On a boat's anchor swivel, this piece holds the last link of the chain and turns with the swivel's bolt, which must stay locked in it for life. All distances run from its joint face, which faces a 28 mm round barrel across a 0.3 mm seam. The bolt enters on the axis with a 10.44 mm shank to 3.7 mm, an M10 thread from 5.5 mm, and a bevelled tip at 16.5 mm. The chain pin crosses at 29 mm: its 11 mm head, 4.5 mm high, seats 10 mm from the axis, a 7.94 mm neck runs from there to 5 mm from the axis, and the rest is 7 mm thick, ending in M7 x 1 that reaches 13.5 mm on the far side. Links have 6 or 8 mm wire, the pull is 6.13 kN in line, the water is salt, nothing may catch on a bow roller or leave a 34 mm circle, and 20,000 are made a year.

A round joint face must become two ears that hold a pin, with no edge to catch. That blended shape suits investment casting, in 316 (CF8M). The body narrows from 28 mm round to a waist of 23 x 20 mm, then swells into ears 27.6 mm across and 16 mm high.

The slot is 10 mm wide for 8 mm wire, and its root lies at 16.5 mm, level with the bolt's tip. That leaves 9 mm behind the pin, and the tip can be welded to the root from the open slot. The axial hole starts as a reamed 10.5 mm seat, 6.5 mm deep, which holds the shank square and keeps bending off the M10 thread behind it.

The near ear is reamed to 8 mm, so the pin's neck bears there: 3065 / (7.94 x 5) = 77 MPa, against a yield of 205. A 12 mm recess sinks most of the head. The far ear is tapped M7 x 1, with a lead-in.

The model, in FreeCAD:

```python
"""Chain fork."""

import FreeCAD as App
import Part
from FreeCAD import Vector

BARREL_D = 28
RIM_R = 0.5
BASE_ROW = (0, BARREL_D / 2, BARREL_D / 2, 0.552)
WAIST_ROW = (15, 11.5, 10, 0.68)
EAR_ROWS = [(17.5, 11.8, 9.4, 0.74), (20, 12.7, 8.8, 0.83), (22.5, 13.4, 8.4, 0.91), (25, 13.7, 8.1, 0.96),
            (27.5, 13.8, 8, 0.99), (30, 13.8, 8, 1), (32.5, 13.7, 7.8, 1), (34.8, 13.4, 7, 1),
            (36.7, 13, 5.4, 1), (37.9, 12.6, 3.3, 1), (38.3, 12.2, 1, 1)]
CHAIN_GAP = 10  # takes the wire of an 8 mm link to DIN 766, as does the room behind the pin
CHAIN_ROOT_X, CHAIN_ROOT_R = 16.5, 3
EAR_EDGE_R = 1
CHAIN_PIN_X = 29
CHAIN_HOLE_D = 8  # reamed, so that the near ear takes its half of the load
CHAIN_RECESS_D, CHAIN_SEAT_Y = 12, -10
CHAIN_MOUTH_D = 7.6  # lead-in of the far ear's thread
SEAT_D, SEAT_L, SEAT_CHAMFER = 10.5, 6.5, 0.3  # reamed mouth of the M10 hole, for the bolt's shank and its thread's run-out
BOLT_D, BOLT_PITCH = 10, 1.5  # M10
CHAIN_PIN_D = 7


def section(x, w, h, full):
    """The outline of the casting at x, in four quarters."""
    quarters = [
        [(w, 0), (w, full * h), (full * w, h), (0, h)],
        [(0, h), (-full * w, h), (-w, full * h), (-w, 0)],
        [(-w, 0), (-w, -full * h), (-full * w, -h), (0, -h)],
        [(0, -h), (full * w, -h), (w, -full * h), (w, 0)],
    ]
    edges = []
    for poles in quarters:
        curve = Part.BezierCurve()
        curve.setPoles([Vector(x, y, z) for y, z in poles])
        edges.append(curve.toShape())
    return Part.Wire(edges)


def is_ear_edge(edge):
    """Whether an edge borders the slot on the outside of the casting."""
    c = edge.CenterOfMass
    return abs(c.y) < CHAIN_GAP / 2 + 0.01 and (
        c.x > CHAIN_PIN_X or (c.x > WAIST_ROW[0] and abs(c.z) > 1)
    )


def chain_casting():
    cone_rows = [[a + (b - a) * k / 6 for a, b in zip(BASE_ROW, WAIST_ROW)] for k in range(7)]
    body = Part.makeLoft([section(*row) for row in cone_rows + EAR_ROWS], True, False, False, 8)
    body = body.makeFillet(RIM_R, [e for e in body.Edges if e.CenterOfMass.x < 0.01])
    slot = Part.makeBox(BARREL_D, CHAIN_GAP, 2 * BARREL_D, Vector(CHAIN_ROOT_X, -CHAIN_GAP / 2, -BARREL_D))
    slot = slot.makeFillet(CHAIN_ROOT_R, [e for e in slot.Edges if e.BoundBox.ZLength > BARREL_D])
    body = body.cut(slot)
    return body.makeFillet(EAR_EDGE_R, [e for e in body.Edges if is_ear_edge(e)])


# hole for the bolt
X = Vector(1, 0, 0)
base = Vector(0, 0, 0)
seat_mouth_r = SEAT_D / 2 + SEAT_CHAMFER
fork = chain_casting()
fork = fork.cut(Part.makeCylinder(SEAT_D / 2, SEAT_L, base, X))
fork = fork.cut(Part.makeCone(seat_mouth_r, 0, seat_mouth_r, base, X))
fork = fork.cut(Part.makeCylinder(BOLT_D / 2, CHAIN_ROOT_X + BOLT_PITCH, base, X))

# cross hole for the chain pin: far ear, near ear, recess for the head
Y = Vector(0, 1, 0)
far_ear = Vector(CHAIN_PIN_X, CHAIN_GAP / 2, 0)
seat = Vector(CHAIN_PIN_X, CHAIN_SEAT_Y, 0)
fork = fork.cut(Part.makeCylinder(CHAIN_PIN_D / 2, BARREL_D, far_ear, Y))
fork = fork.cut(Part.makeCone(CHAIN_MOUTH_D / 2, 0, CHAIN_MOUTH_D / 2, far_ear, Y))
fork = fork.cut(Part.makeCylinder(CHAIN_HOLE_D / 2, -CHAIN_SEAT_Y, seat, Y))
fork = fork.cut(Part.makeCylinder(CHAIN_RECESS_D / 2, BARREL_D, seat, -Y))

result = fork
Part.show(result)
```
